Side wall of a coin-eating toy robot. It carries the drive, so it must fix shaft, motor and switch relative to each other.

From the middle of the lower edge (y back, z up):
- Front and back boards, inner faces at y = ±21.5, and a floor board at z = 0, all 2.5 mm thick. Slots 2.7 mm wide: front 12.2 mm long at z = 28.5; back 8.2 mm at z = 14 and 50.5; floor 12.2 mm at y = 0. Screws 2.3 mm with 5 mm heads enter from outside, except at z = 14.
- The tipping head's side board, 2.5 mm thick, rests on the upper edge at z = 71.
- Arm shaft, 2 mm, turning at (16, 54.5).
- Motor shaft, 5.4 mm with two flats 3.7 mm apart, at (-10.2, 50.5); this wall locates it.
- Motor retainer: tab 10 x 2.5 mm at (2.35, 37.5).
- Microswitch outside, its lever pressed by a cam on the motor shaft: two screws 9.5 mm apart, the front one at (-14.2, 27.3), the rear one 8° higher. It must swing 8° either way about the front one for setting.
- Wires, 1.2 mm, cross near (-17.5, 17) and (-1, 17). Ties 2.5 x 1 mm hold bundles at (11, 15.5) and (11, 33.5).

20,000 a year.

Switch and motor shaft must agree, so both are located in one board by one laser cut, in 2.5 mm plywood.

The motor hole is 5.6 mm, 0.1 mm clear of the shaft's round sides; across its flats the shaft can shift 0.14 mm. The arm shaft runs in 2.3 mm.

The switch's front screw bites in a 1.8 mm pilot. The rear one bites in an arc slot 1.75 mm wide, at 9.5 mm radius, that spans 8.5° either way. The switch can therefore be swung to its setting and screwed down there.

The edge tabs are 2.3 mm long, so the screw heads clamp the neighbouring boards and not the tab ends. Three have a 1.6 mm split that runs 5 mm into the wall for the screw; the lower rear one only locates and stays whole.

Two 3.4 mm holes pass the wires. Each tie has a pair of 2 x 3.5 mm slots with 3 mm of wood between them, so it grips the bundle against the wall.

CAD program (FreeCAD, mm):

```python
"""Right wall, seen from outside: x runs back and y up, from a point 3.9 mm below the middle of the lower edge; z = 0 is the inner face."""

import math

import FreeCAD as App
import Part
from FreeCAD import Vector

PLY = 2.5
SLOT_PLAY = 0.2
TAB_OUT = PLY - 0.2  # a tab ends below the face, so that the screw's head clamps the slotted board
LONG_TAB, CAGE_TAB, SHORT_TAB = 12, 10, 8
SPLIT_W, SPLIT_DEPTH = 1.6, 5  # the split that a screw bites into, and its depth behind the shoulder
PILOT_D = 1.8
RUN_D = 2.3
CORNER_R, LEAD_IN = 1.5, 0.3
SCREW_HEAD_H = 1.4
BASE_Z = SCREW_HEAD_H  # the floor board's underside above the table; the robot stands on the heads of that board's two screws and on the long tabs of front and back board
WALL_Z = BASE_Z + PLY
SIDE_D = 43
WALL_H = 71
INNER_Y = SIDE_D / 2
FRONT_TAB_Z, REAR_TAB_Z, LOW_TAB_Z = BASE_Z + 31, BASE_Z + 53, BASE_Z + 16.5
SWITCH_WIRE_Y, SWITCH_WIRE_Z, SWITCH_WIRE_D = (-17.5, -1), BASE_Z + 19.5, 3.4  # in the right wall
GEARBOX_W = 22.5
POCKET_W = GEARBOX_W + 0.1
MOTOR_Y, MOTOR_Z = POCKET_W / 2 - INNER_Y, BASE_Z + 53
MOTOR_GUIDE_D = 5.6
RETAINER_Z = BASE_Z + 40
RETAINER_Y = POCKET_W - INNER_Y + PLY / 2
SWITCH_PITCH = 9.5
SWITCH_Y, SWITCH_Z, SWITCH_TILT = -9.5, BASE_Z + 30.5, 8  # the cam presses the lever 0.45 past switching and 0.45 short of its stop
SWITCH_SET, SWITCH_SLOT_W = 8.5, 1.75  # degrees either way about the front screw, and the slot's width
SHAFT_Y, SHAFT_Z = 16, BASE_Z + 57
TIE_Y, TIE_Z = 11, (BASE_Z + 18, BASE_Z + 36)
TIE_W = 2.5
TIE_T = 1
TIE_SLOT_PLAY = 1
TIE_WEB = 3
SWITCH_ON_WALL = App.Placement(Vector(SWITCH_Y, SWITCH_Z, 0), App.Rotation(Vector(0, 0, 1), SWITCH_TILT))


def tab(board, at, way, width, split=True, out=TAB_OUT):
    """The board with a tab on the edge at `at`, pointing `way` degrees from x; a screw bites into its split."""
    place = App.Placement(Vector(at[0], at[1], 0), App.Rotation(Vector(0, 0, 1), way)).toMatrix()
    points = [
        Vector(0, -width / 2, 0),
        Vector(out - LEAD_IN, -width / 2, 0),
        Vector(out, LEAD_IN - width / 2, 0),  # lead-in
        Vector(out, width / 2 - LEAD_IN, 0),
        Vector(out - LEAD_IN, width / 2, 0),
        Vector(0, width / 2, 0),
    ]
    tongue = Part.Face(Part.makePolygon(points + points[:1])).extrude(Vector(0, 0, PLY))
    board = board.fuse(tongue.transformed(place)).removeSplitter()
    if split:
        gap = Part.makeBox(SPLIT_DEPTH + out, SPLIT_W, PLY, Vector(-SPLIT_DEPTH, -SPLIT_W / 2, 0))
        board = board.cut(gap.transformed(place))
    return board


def openings(places, width, height):
    """Rectangular cutters, centred on the places."""
    return [Part.makeBox(width, height, PLY, Vector(x - width / 2, y - height / 2, 0)) for x, y in places]


def slots(places, width):
    """Upright slots for tabs of that width."""
    return openings(places, PLY + SLOT_PLAY, width + SLOT_PLAY)


def holes(places, d):
    return [Part.makeCylinder(d / 2, PLY, Vector(x, y, 0)) for x, y in places]


def polar(centre, radius, angle):
    a = math.radians(angle)
    return centre + Vector(radius * math.cos(a), radius * math.sin(a), 0)


def arc_slot(centre, radius, start, end, width):
    """A round-ended slot along an arc, from start to end in degrees."""
    inner, outer = radius - width / 2, radius + width / 2
    middle = (start + end) / 2
    a, b = polar(centre, outer, start), polar(centre, outer, end)
    c, d = polar(centre, inner, end), polar(centre, inner, start)
    end_tip = polar(polar(centre, radius, end), width / 2, end + 90)
    start_tip = polar(polar(centre, radius, start), width / 2, start - 90)
    outline = Part.Wire([
        Part.Arc(a, polar(centre, outer, middle), b).toShape(),
        Part.Arc(b, end_tip, c).toShape(),
        Part.Arc(c, polar(centre, inner, middle), d).toShape(),
        Part.Arc(d, start_tip, a).toShape(),
    ])
    return Part.Face(outline).extrude(Vector(0, 0, PLY))


def side_wall():
    """Both side walls, seen from the right."""
    board = Part.makeBox(SIDE_D, WALL_H, PLY, Vector(-SIDE_D / 2, WALL_Z, 0))
    board = board.makeFillet(CORNER_R, [e for e in board.Edges if e.BoundBox.ZLength > PLY / 2])
    board = tab(board, (-INNER_Y, FRONT_TAB_Z), 180, LONG_TAB)
    board = tab(board, (INNER_Y, REAR_TAB_Z), 0, SHORT_TAB)
    board = tab(board, (INNER_Y, LOW_TAB_Z), 0, SHORT_TAB, split=False)
    board = tab(board, (0, WALL_Z), -90, LONG_TAB)
    return board.cut(holes([(SHAFT_Y, SHAFT_Z)], RUN_D))


cutters = holes([(MOTOR_Y, MOTOR_Z)], MOTOR_GUIDE_D)
cutters += slots([(RETAINER_Y, RETAINER_Z)], CAGE_TAB)
pivot = SWITCH_ON_WALL.multVec(Vector(-SWITCH_PITCH / 2, 0, 0))
cutters += holes([(pivot.x, pivot.y)], PILOT_D)
# the switch's rear screw bites anywhere along this arc
cutters.append(arc_slot(pivot, SWITCH_PITCH, SWITCH_TILT - SWITCH_SET, SWITCH_TILT + SWITCH_SET, SWITCH_SLOT_W))
cutters += holes([(y, SWITCH_WIRE_Z) for y in SWITCH_WIRE_Y], SWITCH_WIRE_D)
tie_pitch = TIE_WEB + TIE_T + TIE_SLOT_PLAY
cutters += openings(
    [(TIE_Y + side * tie_pitch / 2, z) for z in TIE_Z for side in (-1, 1)],
    TIE_T + TIE_SLOT_PLAY,
    TIE_W + TIE_SLOT_PLAY,
)
wall = side_wall().cut(cutters)

result = wall
Part.show(result)
```
